- Closes one side of a skid under a field robot's floor, so that the skid does not fold when the robot grounds on it.
- The skid's pan is bent from 2 mm 5052 sheet, 172 wide, open at both sides.
- Pan's outer profile, with x from the robot's middle and z from the floor's underside: (300, -2) down to (420, -67), level to (484, -67), then straight up to the floor.
- Load: half the robot, 1,160 N, on one skid, shared by its two sides.
- Scrapes over stones and stubble.
- Must not hold the pan's flanges off the floor.
- Needed: 48 a year.

The open pan would spread under load; a plate on each side turns it into a box. I use the pan's own alloy and thickness, 2 mm 5052, so the two weld evenly. It is a flat laser-cut blank with no bends.

The outline follows the pan but stands about 3 mm proud below and in front. That ledge takes a fillet weld along the outside of the pan. The two lower corners are rounded to 6 mm, so they slide over stones.

The top edge stops 0.5 mm short of the floor, and the pan's flanges seat first. Each cheek takes 580 N. Even on only the 69 mm above the level part, that is 580 / (69 x 2) = 4 MPa.

The blank is tumbled, and coated after welding.

The model, in FreeCAD:

```python
"""Skid cheek, drawn lying flat: x runs from the robot's middle, y is the brief's z, up from the floor's underside, and the thickness lies along z."""

import FreeCAD as App
import Part
from FreeCAD import Vector

SKIN = 2
SKID_FRONT = 484
SKID_KNEE = 420
SKID_BACK = 300
SKID_BOTTOM = 280
FLOOR_BOTTOM = 347


def slab(corners, thick):
    points = [Vector(x, y, 0) for x, y in corners]
    wire = Part.makePolygon(points + points[:1])
    return Part.Face(wire).extrude(Vector(0, 0, thick))


low = SKID_BOTTOM - FLOOR_BOTTOM
cheek = slab([(SKID_BACK - 6, -0.5), (SKID_BACK - 6, -4), (SKID_KNEE - 2, low - 3), (SKID_FRONT + 3, low - 3), (SKID_FRONT + 3, -0.5)], SKIN)

# upright edges at the two bottom corners
corner_edges = [
    e for e in cheek.Edges
    if abs(e.CenterOfMass.z - SKIN / 2) < 0.01 and abs(e.CenterOfMass.y - (low - 3)) < 0.01
]
cheek = cheek.makeFillet(6, corner_edges)

result = cheek
Part.show(result)
```
